We need the top beams for a robot's floor stand, 1,200 a year, four to a stand. One part should serve two places.

Measure from one end. As a cross beam it rests on two columns, 125 mm square, centred 63 and 1,452 mm along. As a long beam it fits between the two cross beams, whose facing sides are 1,515 mm apart. All four tops lie level under a 12 mm deck plate and are permanently joined to it. Plates 121 mm square cover the cross beams' ends.

Worst load is on a long beam: 16 kN downward, taken at 880 mm, reversing as the robot turns. A conveyor lane runs below, so the beam may be up to 200 mm deep. The hall is damp, and people brush past the ends.

Both places accept the same length, 1,515 mm, so I make one beam and saw it square.

Square S235 tube, 125 x 125 x 6 mm, matches the columns: its sides run flush with theirs, and it welds easily. The 16 kN at 880 mm on a 1,515 mm span gives 16 x 0.88 x 0.635 / 1.515 = 5.9 kN m. The section modulus is about 103,000 mm³, so the stress is 57 MPa. That is modest for a welded beam under reversing load, and I count nothing for the deck's help. At 125 mm it also stays well inside the 200 mm of depth.

A closed section resists the twist that an open channel would pass on to the deck. The outer edges at both ends are broken by 0.5 mm, for hands and for paint. Holes aren't needed, since every joint is a weld.

The part in CadQuery (millimetres):

```python
"""Stand beam."""

import cadquery as cq

STAND_TUBE = 125
STAND_WALL = 6
STAND_X = (-940, 700)
EDGE_BREAK = 0.5


def rims(part, axis="Z"):
    """The outer edges of the first and the last face along an axis."""
    faces = part.faces(f"<{axis} or >{axis}").vals()
    return part.newObject([edge for face in faces for edge in face.outerWire().Edges()])


def square_tube(side, wall, radius, length):
    inner = side - 2 * wall
    bore = cq.Workplane("XY").rect(inner, inner).extrude(length).edges("|Z").fillet(radius - wall)
    return cq.Workplane("XY").rect(side, side).extrude(length).edges("|Z").fillet(radius).cut(bore)


STAND_SPAN = STAND_X[1] - STAND_X[0] - STAND_TUBE
blank = square_tube(STAND_TUBE, STAND_WALL, 2 * STAND_WALL, STAND_SPAN)

result = rims(blank).chamfer(EDGE_BREAK)
```
